Please design the front cross member of a tracked mower's frame. Measure from the machine's centre plane, the frame's front face and its top.

- It joins two side rails, 30 wide and 100 deep, with outer faces at ±466. Their front ends are cut at 45 degrees and their tops are flush with yours. The rails must be able to drain at the front.
- A flat bumper lies on your front face, from 1 to 76 below the top. Four M8 bolts hold it, at ±415, 14 and 59 below the top. It gets changed in service.
- The body's foot rests on top. Its two captive M6 nuts sit at ±200, 16 behind the front face, so the bolts come from below.
- The mower deck rises to 110 below the top.

Worst load: 2,100 N pushing straight back at the middle. It lives outdoors in wet grass. We build 300 a year.

This is a beam about 902 long between rail centres, pushed at its middle: 2,100 × 902 / 4 = 474 N m. An 80 × 30 × 3 tube in S235, lying with its 30 side along the push, has a section modulus of about 6,070 mm³. That gives 78 MPa, a third of yield.

At 80 deep it backs the whole bumper and leaves the lowest 20 of each rail's end open as a drain. Both ends are sawn at 45 degrees to close the corners.

The front wall has 9 mm holes for the bumper bolts. Behind them the rear wall has 14.5 mm holes, so that a 14 mm sleeve can pass through and bear on the inside of the front wall. The bolts then can't squash the tube. For the body, the top wall has 6.6 mm holes and the bottom wall 16 mm ones, which let a socket reach the M6 heads inside. All holes are drilled in a jig, and the tube is powder-coated after welding.

The part in CadQuery (millimetres):

```python
"""Front tube. x is the machine's left, y its rear; the origin is the tube's middle, 15 behind the frame's front face and 40 below its top.

FRAME_TOP, FRONT_TUBE_Z and the bumper bolts' heights count from the ground, the nose bolts' y from the front face.
"""

import cadquery as cq

SIDES = (1, -1)  # left, right
TUBE_W = 30
TUBE_WALL = 3
TUBE_R = 5
FRAME_X, FRAME_TOP = 466, 354  # outer face and top of the rails
RAIL_X = FRAME_X - TUBE_W / 2
FRONT_TUBE_H = 80  # the deeper rails drain under its mitres
FRONT_TUBE_Z = FRAME_TOP - FRONT_TUBE_H / 2
BUMPER_BOLTS = [(s * 415, z) for s in SIDES for z in (340, 295)]
CRUSH_D = 14
NOSE_BOLTS = [(s * 200, TUBE_W / 2 + 1) for s in SIDES]
SOCKET_HOLE = {6: 16, 8: 22}  # lets a socket into a tube, so that a bolt clamps one wall only
CLEAR = {3: 3.4, 4: 4.5, 5: 5.5, 6: 6.6, 8: 9, 10: 11, 12: 13.5}


def holes(d, points, plane, origin, depth=20):
    """Drills for holes that are centred on points of the plane through origin."""
    return cq.Workplane(plane, origin=origin).pushPoints(points).circle(d / 2).extrude(depth / 2, both=True)


def rounded_bar(w, h, r, half_length):
    return cq.Workplane("YZ").rect(w, h).extrude(half_length, both=True).edges("|X").fillet(r)


def square_tube(w, h, wall, r, half_length):
    bore = rounded_bar(w - 2 * wall, h - 2 * wall, r - wall, half_length)
    return rounded_bar(w, h, r, half_length).cut(bore)


# the mitres run at 45 degrees through the middle of the rails
mitred = (
    cq.Workplane("XY")
    .polyline([
        (-RAIL_X - TUBE_W, -TUBE_W),
        (RAIL_X + TUBE_W, -TUBE_W),
        (RAIL_X - TUBE_W, TUBE_W),
        (-RAIL_X + TUBE_W, TUBE_W),
    ])
    .close()
    .extrude(FRONT_TUBE_H, both=True)
)
tube = square_tube(TUBE_W, FRONT_TUBE_H, TUBE_WALL, TUBE_R, FRAME_X + TUBE_W).intersect(mitred)

for d, s in zip((CRUSH_D + 0.5, CLEAR[8]), SIDES):
    points = [(x, z - FRONT_TUBE_Z) for x, z in BUMPER_BOLTS]
    tube = tube.cut(holes(d, points, "XZ", (0, s * TUBE_W / 2, 0)))
for d, s in zip((CLEAR[6], SOCKET_HOLE[6]), SIDES):
    points = [(x, y - TUBE_W / 2) for x, y in NOSE_BOLTS]
    tube = tube.cut(holes(d, points, "XY", (0, 0, s * FRONT_TUBE_H / 2)))

result = tube
```
